This upright screw feeds a tissue block toward the knife: 0.5 µm for each tooth of a 300-tooth ratchet wheel. Its nut moves the 120 mm leg of a lever whose 36 mm leg moves the block. We want at least 4 mm of block feed, and nothing may jam at the end.

Datum: the lower face of a fixed brass sleeve, z up. The sleeve has a 10 mm bore and is 28.7 mm long. A 12 mm washer on an M6 screw holds the feed screw from below. Above the sleeve come the ratchet wheel, 10 mm bore and 3.04 mm thick, which turns with the screw, and a pawl arm, 12 mm bore and 5.5 mm thick, which swings freely on it.

The nut is 16 mm high and feeds downward from a centre height of z = 86.5. A rewind spindle with a 6 mm bore starts at z = 94.5.

A spring pushes the nut up with 33 N; a stalled motor makes it about 70 N. It runs at -30 °C. Build rate: 150 a year.

One tooth must move the nut 0.5 x 120/36 = 1.67 µm. Over 300 teeth that is a 0.5 mm pitch, so the thread is M10 x 0.5. The screw is turned from 303 stainless, which takes the damp of thawing.

The thread is 16.5 mm long, which gives 16.5 x 36/120 = 4.95 mm of feed. Below it the screw is relieved to 9.2 mm for another 16.5 mm. There the 16 mm nut runs off the thread and stops feeding, and the spring holds it against the thread's end, ready for rewinding.

Below the 15.875 mm collar the diameters only step down: 11.96 mm for the pawl arm, 10.04 mm for the pressed-on wheel, 9.96 mm for the sleeve. Each part goes on from below. The end play is 0.16 mm, but the spring always takes it up in one direction.

The 9.96 mm diameter runs on up to the wheel's lower face at z = 28.76, and the 0.4 mm taper up to the wheel's seat lies in the wheel's bore, from z = 28.76 to 29.16. That leaves 2.64 mm of full press seat. If the taper ended at the wheel's lower face instead, the seat would be 3.04 mm long, but the screw would wedge in the sleeve and have no end play: even with the screw fully raised, the taper would measure 10.008 mm at the top of the 10 mm bore.

Strength decides nothing: round the M6 thread, 70 N on 50 mm² is 1.4 MPa. A 6.03 mm spigot at the top is pressed into the spindle.

The part in FreeCAD (millimetres):

```python
"""Feed screw. z = 0 lies 6 mm below the sleeve's lower face."""

import FreeCAD as App
import Part
from FreeCAD import Vector

SIDES = (-1, 1)
PITCH = {3: 0.5, 4: 0.7, 5: 0.8, 6: 1, 8: 1.25}  # ISO metric coarse

PLATE = 3.04
FEED_HINGE = 84
FEED_PITCH = 0.5
NUT_TRAVEL = 17
NUT_D = 16
RATCHET_TOP = 37.8


def rod(d, z0, z1):
    return Part.makeCylinder(d / 2, z1 - z0, Vector(0, 0, z0))


def turned(profile):
    """A (diameter, z) profile revolved about z."""
    points = [Vector(d / 2, 0, z) for d, z in profile]
    face = Part.Face(Part.makePolygon(points + points[:1]))
    return face.revolve(Vector(0, 0, 0), Vector(0, 0, 1), 360)


def tapped(shape, z, size, depth):
    """A blind thread up from z, with the tap drill three pitches deeper."""
    shape = shape.cut(rod(size, z, z + depth))
    return shape.cut(rod(size - PITCH[size], z, z + depth + 3 * PITCH[size]))


NUT_LOW, NUT_HIGH = (FEED_HINGE + s * (NUT_TRAVEL + NUT_D) / 2 for s in SIDES)
RATCHET_Z = RATCHET_TOP - PLATE
FEED_D, FEED_RELIEF, THRUST_THREAD = 10, (9.2, NUT_D + FEED_PITCH), 10  # at full feed the nut runs off into the relief, and its spring holds it to the thread
FEED_SCREW = [
    (0, 5.9),
    (9, 5.9),
    (9.96, 6.4),
    (9.96, RATCHET_Z),
    (10.04, RATCHET_Z + 0.4),  # the taper lies in the wheel's bore, clear of the sleeve
    (10.04, RATCHET_TOP),
    (11.96, RATCHET_TOP),
    (11.96, 43.8),
    (15.875, 43.8),
    (15.875, NUT_LOW),
    (FEED_RELIEF[0], NUT_LOW),
    (FEED_RELIEF[0], NUT_LOW + FEED_RELIEF[1]),
    (FEED_D, NUT_LOW + FEED_RELIEF[1]),
    (FEED_D, NUT_HIGH - 0.5),
    (9, NUT_HIGH),
    (6.03, NUT_HIGH),
    (6.03, NUT_HIGH + 11.5),
    (5, NUT_HIGH + 12),
    (0, NUT_HIGH + 12),
]

screw = turned(FEED_SCREW)
screw = tapped(screw, FEED_SCREW[0][1], 6, THRUST_THREAD)

result = screw
Part.show(result)
```
